Two wheel drives of a toy lie back to back in a housing split on the plane of their shafts, and this is one half; each toy takes four halves, 400,000 a year. From the middle of the axle line, in mm and alike at +y and −y: a motor 21 across and 25 long lies at x = −34.75 with its face at y = 33.3; 2 mm gear pins from y = 35.2 to 55.2 at x = −23.25 and −11.75 carry 18.6 mm gears; a 19.1 mm gear turns on the axle at x = 0, which is 4 mm thick from y = 35.5 to 47, 5 mm up to y = 62.3 and a 6 mm hexagon beyond, and leaves through a hull slot at y = 60, 9 mm wide at the axle. The hull's bosses meet it 2 mm below the split, with 2.6 screws at (4, ±26) and (−51, ±20), and its floor lies 13 mm below, but rises from about x = 5 at the case's outer corners; each wheel, centred at y = 80, bears 2.7 N and stalls at 0.13 N m.

With four in each toy, one mould for both halves is the main saving. Everything is symmetrical about the x axis except the closing screw: one side has a boss with a pilot hole, the other a clearance hole, and turning the piece over brings them together.

It is ABS, 1.5 mm thick and 12.5 mm deep, parted on the shaft plane, so all seats are half rounds that the core forms without slides. Ribs locate the motor and hold the pins in 2.05 mm seats. The axle runs directly in bores of 4.2 and 5.2 mm. The outer bore carries about twice the wheel's load, 2.7 × 42 / 21 = 5.4 N, so a nose lengthens it to y = 62.

Flanges 2 mm thick from both halves lie together on the hull's bosses, and the mounting screws clamp the pair. A window in the floor between the motors lets the leads out.

The part in FreeCAD (millimetres):

```python
"""Axle case. One half of the clamshell for two drives; the other half is the same piece turned over about x."""

import math
import FreeCAD as App
import Part
from FreeCAD import Vector

CASE_WALL = 1.5
RIB_DRAFT = 0.6
SMALL_PILOT = 1.8
SMALL_CLEAR = 2.5
HULL_CLEAR = 2.8
PIN_SEAT = 2.05
MODULE = 0.5
PINION_TEETH = 10
WHEEL_TEETH = 36
OUTPUT_TEETH = 37
STAGE, LAST_STAGE = MODULE * (PINION_TEETH + WHEEL_TEETH) / 2, MODULE * (PINION_TEETH + OUTPUT_TEETH) / 2
GEAR_X = (-LAST_STAGE - STAGE, -LAST_STAGE)
MOTOR_X = GEAR_X[0] - STAGE
COLLAR = 0.4
MOTOR_D = 21
MOTOR_L = 25
MOTOR_TABS = 7.8
MOTOR_Y = 33.3
GEAR_Y = (40, 44)
OUTPUT_Y = 47.6
AXLE_D = 5
AXLE_TAIL_D = 4
NOSE_Y, CASE_Y, CASE_DEPTH = 62, 56.8, 12.5
CASE_MOUNTS = [(x, s * y) for x, y in ((4, 26), (-51, 20)) for s in (1, -1)]
CASE_SCREW, CASE_FLANGE = (-14, 26), 2
DOWN = Vector(0, 0, -1)
LEFT = Vector(0, 1, 0)


def corners(x0, x1, y0, y1):
    return [(x0, y0), (x1, y0), (x1, y1), (x0, y1)]


def both(half):
    """A plan from its left half."""
    return half + [(x, -y) for x, y in half[::-1]]


def pair(*shapes):
    return [*shapes, *(shape.mirror(Vector(0, 0, 0), Vector(0, 1, 0)) for shape in shapes)]


def inset(points, by):
    ring = [Vector(x, y, 0) for x, y in points]
    hand = math.copysign(1, sum(a.cross(b).z for a, b in zip(ring, ring[1:] + ring[:1])))
    inward = [Vector(a.y - b.y, b.x - a.x, 0).normalize() * hand for a, b in zip(ring, ring[1:] + ring[:1])]
    return [p + (inward[k - 1] + inward[k]) * (by / (1 + inward[k - 1].dot(inward[k]))) for k, p in enumerate(ring)]


def prism(points, top, depth, angle=0.0, wall=0.0):
    """A plan moved in by wall and built downward from top, narrowing by the draft angle."""
    upper = [Vector(p.x, p.y, top) for p in inset(points, wall)]
    lower = [Vector(p.x, p.y, top - depth) for p in inset(points, wall + depth * math.tan(math.radians(angle)))]
    sides = [list(side) for side in zip(upper, upper[1:] + upper[:1], lower[1:] + lower[:1], lower)]
    faces = [Part.Face(Part.makePolygon(ring + ring[:1])) for ring in [upper, lower, *sides]]
    return Part.Solid(Part.Shell(faces))


def eased(tray, rim, radius):
    """A tray or its room, with all edges rounded but those of its rim, at height rim."""
    return tray.makeFillet(radius, [edge for edge in tray.Edges if abs(edge.CenterOfMass.z - rim) > 0.01])


def peg(at, toward, d, length, angle=0.0):
    """A round boss or core pin, d across at its start and narrowing by the draft angle."""
    if angle:
        return Part.makeCone(d / 2, d / 2 - length * math.tan(math.radians(angle)), length, Vector(*at), toward)
    return Part.makeCylinder(d / 2, length, Vector(*at), toward)


def block(x0, x1, y0, y1, z0, z1):
    return Part.makeBox(x1 - x0, y1 - y0, z1 - z0, Vector(x0, y0, z0))


def axle_case_plan():
    x0, x1 = MOTOR_X - MOTOR_D / 2 - 2.3, 11.8
    return both([(x0, CASE_Y), (x1, CASE_Y), (x1, MOTOR_Y + 0.1), (2 * MOTOR_X - x0, MOTOR_Y + 0.1)])


def axle_case_form(wall):
    """The case, or with wall the room inside it, with its lower front edge cut off at 45 degrees."""
    tray = prism(axle_case_plan(), 0, CASE_DEPTH - wall, RIB_DRAFT, wall)
    x = 11.8 + 5.2 - wall * math.sqrt(2)  # where the facet meets z = 0
    y = CASE_Y + 5
    facet = Part.makePolygon([Vector(x, -y, 0), Vector(x, -y, -20), Vector(x - 20, -y, -20), Vector(x, -y, 0)])
    tray = tray.cut(Part.Face(facet).extrude(Vector(0, 2 * y, 0))).Solids[0]
    return eased(tray, 0, 1.5 * CASE_WALL - wall)


def axle_case_seats():
    tail = MOTOR_Y - MOTOR_L
    return [peg((MOTOR_X, tail + 1, 0), LEFT, MOTOR_D, MOTOR_L - 2), peg((MOTOR_X, 5, 0), LEFT, 6.4, 5), peg((MOTOR_X, MOTOR_Y - 1, 0), LEFT, 6.1, 3.5),
            *[block(MOTOR_X + x - 0.6, MOTOR_X + x + 0.6, 5, tail, -1.2, 1) for x in (-MOTOR_TABS, MOTOR_TABS)],
            *[peg((x, 36, 0), LEFT, PIN_SEAT, 18.5) for x in GEAR_X], peg((0, 36, 0), LEFT, AXLE_TAIL_D + 0.2, 5), peg((0, OUTPUT_Y, 0), LEFT, AXLE_D + 0.2, NOSE_Y - OUTPUT_Y + 1)]


def rib(x0, x1, y0, y1, top=0.0):
    return prism(corners(x0, x1, y0, y1), top, top - floor + 0.3, -RIB_DRAFT)


x0, floor, nose = axle_case_plan()[0][0], -CASE_DEPTH + CASE_WALL, 8.8
trough = (x0 + 0.8, 2 * MOTOR_X - x0 - 0.8)

case = axle_case_form(0)
case = case.multiFuse([
    *pair(block(trough[1], 9, 20, MOTOR_Y + 1, -CASE_FLANGE, 0), block(-54.5, trough[0], 16.5, 23.5, -CASE_FLANGE, 0),
          peg((0, CASE_Y - 1, 0), LEFT, nose, NOSE_Y - CASE_Y + 1).common(prism(corners(-6, 6, 50, NOSE_Y), 0, 6, RIB_DRAFT))),
    peg((*CASE_SCREW, 0), DOWN, 4.8, 8, RIB_DRAFT)]).removeSplitter()
case = case.cut(axle_case_form(CASE_WALL))
case = case.multiFuse(
    pair(rib(*trough, MOTOR_Y + 0.13, MOTOR_Y + CASE_WALL + 0.1), rib(*trough, 27, 28.3), rib(*trough, 13, 14.3), rib(*trough, 6.8, MOTOR_Y - MOTOR_L - 0.13),
         rib(GEAR_X[0] - 3.5, 4.5, 37.9, GEAR_Y[0] - COLLAR - 0.3), rib(-5, 4.5, 36.6, 38), rib(GEAR_X[0] - 3.5, GEAR_X[0] + 3.5, GEAR_Y[0] + 8.3, GEAR_Y[0] + 9.7),
         rib(GEAR_X[1] - 3.5, GEAR_X[1] + 3.5, GEAR_Y[1] + 8.3, GEAR_Y[1] + 9.7), rib(GEAR_X[1] - 0.65, GEAR_X[1] + 0.65, 39, GEAR_Y[1] - COLLAR - 0.3, -1.1))).removeSplitter()
case = case.cut(pair(*axle_case_seats()))
holes = [peg((x, y, 1), DOWN, HULL_CLEAR, 4) for x, y in CASE_MOUNTS] + [peg((*CASE_SCREW, 1), DOWN, SMALL_PILOT, 10), peg((CASE_SCREW[0], -CASE_SCREW[1], 1), DOWN, SMALL_CLEAR, 4)]
case = case.cut([*holes, block(MOTOR_X - 10, MOTOR_X + 10, -5.5, 5.5, -CASE_DEPTH - 1, floor + 0.1)])  # the leads leave by the window

result = case.removeSplitter()
Part.show(result)
```
